Design the toothed half of a calf strap. It holds the top of a leg brace against the shin and is tightened by a bought ratchet buckle.

Datum: the centre of a 6 mm post on the inner side of the brace, where the strap is fixed. From there it runs rearward and round the calf, turning through 120 degrees. The buckle's middle lies 73 mm behind the post and 93 mm across the leg. The buckle takes an 18 mm strap, and its pawl works on the face away from the leg, 11 mm past the buckle's middle toward the free end, in teeth at 3.6 mm pitch and 0.8 mm high.

From this position the wearer needs at least 75 mm of tightening and 10 mm of slackening, and must be able to find and pull the free end by hand. The pull is 55 N at worst. Twenty a year.

Shape first: the strap is made already curved, 51 mm in radius through 120 degrees between two straights, so it lies round the calf without springing open.

At twenty a year a mould isn't worth making, so it is printed in PA12 powder. It stands on edge in the printer; the layers then run along the strap, and the pull doesn't part them.

The band is 18 mm wide and 1.6 mm thick. Its weakest section is at the 6.2 mm post hole: 55 / ((18 − 6.2) x 1.6) = 2.9 MPa.

Twenty-eight teeth, 13 mm wide, give 23 steps tighter (83 mm) and 4 looser (14 mm) from the position given. Each has one steep face for the pawl and one sloping face that lifts it.

The tail runs about 92 mm past the buckle's middle, enough to grip, and narrows to 7 mm over its last 10 mm so that it threads easily.

The part in CadQuery (millimetres):

```python
"""Ladder strap. The origin is on the outer face at the fixed end, 9 mm ahead of the post's centre; x runs rearward and z across the leg."""

import math
import cadquery as cq


def polar(r, angle):
    return r * math.cos(math.radians(angle)), r * math.sin(math.radians(angle))


CUFF_ARCS = [(38, 28), (125, 20), (44, 42)]  # nose, flank and shoulder of the upper cuff: radius, angle
UPPER_HALF = sum(r * (polar(1, a + b)[1] - polar(1, a)[1]) for (r, b), a in zip(CUFF_ARCS, (0, CUFF_ARCS[0][1], 90 - CUFF_ARCS[2][1])))
STRAP_T = 1.5
STRAP_W = 24
STRAP_STEPS = [(16,), (53, 60), (32,)]  # the strap's other half, which carries the buckle, from its own screw: straight, bend, the buckle's seat
BUCKLE_AT = 14
LADDER_W, LADDER_T, LADDER_R, LADDER_LIFT, LADDER_TAIL = 18, 1.6, 51, 3, 112
LADDER_POINT = (10, 7)  # its tail tapers over this length to this width
TOOTH_PITCH, TOOTH_H, TOOTH_W, TOOTH_COUNT, PAWL_X = 3.6, 0.8, 13, 28, -11
POST_HOLE = 6.2


def walk(steps, distance, inward=0):
    """x, y and heading at a distance along a path of straights (length,) and left bends (radius, angle) that starts along x."""
    x = y = heading = 0
    for k, step in enumerate(steps):
        length = step[0] if len(step) == 1 else step[0] * math.radians(step[1])
        run = distance if k == len(steps) - 1 else min(distance, length)
        if len(step) == 1:
            dx, dy = polar(run, heading)
        else:
            turn = math.degrees(run / step[0])
            dx, dy = polar(2 * step[0] * math.sin(math.radians(turn / 2)), heading + turn / 2)
            heading += turn
        x, y, distance = x + dx, y + dy, distance - run
    dx, dy = polar(inward, heading + 90)
    return x + dx, y + dy, heading


def marks(steps):
    """The distances at which the steps of a path begin, and its length."""
    out = [0]
    for step in steps:
        out.append(out[-1] + (step[0] if len(step) == 1 else step[0] * math.radians(step[1])))
    return out


def lead(steps, length):
    """The same path with its first straight begun earlier."""
    return [(steps[0][0] + length,), *steps[1:]]


def on_band(steps, distance):
    """The plane on a strip's outer face at a distance along it: x along the strip, z into it."""
    x, z, heading = walk(steps, distance)
    c, s = polar(1, heading)
    return cq.Plane(origin=(x, 0, z), xDir=(c, 0, s), normal=(-s, 0, c))


PERFORATED_STEPS = lead(STRAP_STEPS, STRAP_W / 2)
BUCKLE_S = marks(PERFORATED_STEPS)[2] + BUCKLE_AT


def strap(steps, thick, width, radius):
    """A strip bent along a path of straight, bend and straight; the corners of its start are rounded."""
    def at(distance, inward=0):
        return walk(steps, distance, inward)[:2]

    start, bend, straight, end = marks(steps)
    middle = (bend + straight) / 2
    return (
        cq.Workplane("XZ", origin=(0, width / 2, 0))
        .moveTo(*at(start))
        .lineTo(*at(bend))
        .threePointArc(at(middle), at(straight))
        .lineTo(*at(end))
        .lineTo(*at(end, thick))
        .lineTo(*at(straight, thick))
        .threePointArc(at(middle, thick), at(bend, thick))
        .lineTo(*at(start, thick))
        .close()
        .extrude(width)
        .edges("|Z")
        .fillet(radius)
    )


def ladder_steps():
    """From the fixed end, past the post, round the calf and straight through the buckle; and the distance along it to the buckle's middle."""
    turn = 180 - STRAP_STEPS[1][1]
    x, y, _ = walk(PERFORATED_STEPS, BUCKLE_S, -LADDER_LIFT - LADDER_T)
    x, y = x - STRAP_W / 2 + LADDER_W / 2, 2 * UPPER_HALF + STRAP_T + LADDER_T - y
    c, s = polar(1, turn)
    through = (y - LADDER_R * (1 - c)) / s
    steps = [(x - LADDER_R * s - through * c,), (LADDER_R, turn), (LADDER_TAIL,)]
    return steps, marks(steps)[2] + through


steps, buckle = ladder_steps()
first = buckle - PAWL_X + 4 * TOOTH_PITCH
ladder = strap(steps, LADDER_T, LADDER_W, LADDER_W / 2 - 0.5)

# pointed tail
(taper, tip), half = LADDER_POINT, LADDER_W / 2
tail = (
    cq.Workplane("XY", origin=(0, 0, -2 * LADDER_T))
    .polyline([(-3 * taper, -half), (-taper, -half), (0, -tip / 2), (0, tip / 2), (-taper, half), (-3 * taper, half)])
    .close()
    .extrude(4 * LADDER_T)
    .edges("|Z")
    .filter(lambda e: abs(e.Center().x + taper) < 0.01)
    .fillet(12)
    .edges("|Z and >X")
    .fillet(3)
)
waste = cq.Workplane("XY").box(4 * taper, 2 * LADDER_W, 4 * LADDER_T).cut(tail)
end = on_band(steps, marks(steps)[-1])
ladder = ladder.cut(cq.Workplane(obj=waste.val().moved(end.location)))

teeth = cq.Workplane("XZ", origin=(0, TOOTH_W / 2, 0))
for k in range(TOOTH_COUNT):
    s = first - k * TOOTH_PITCH
    corners = [(s, 0.5), (s, -TOOTH_H), (s + 1.2, -TOOTH_H), (s + 2.8, 0.5)]
    teeth = teeth.polyline([walk(steps, at, inward)[:2] for at, inward in corners]).close()
ladder = ladder.union(teeth.extrude(TOOTH_W))

post_hole = cq.Workplane("XY").center(LADDER_W / 2, 0).circle(POST_HOLE / 2).extrude(2 * LADDER_T)
result = ladder.cut(post_hole)
```
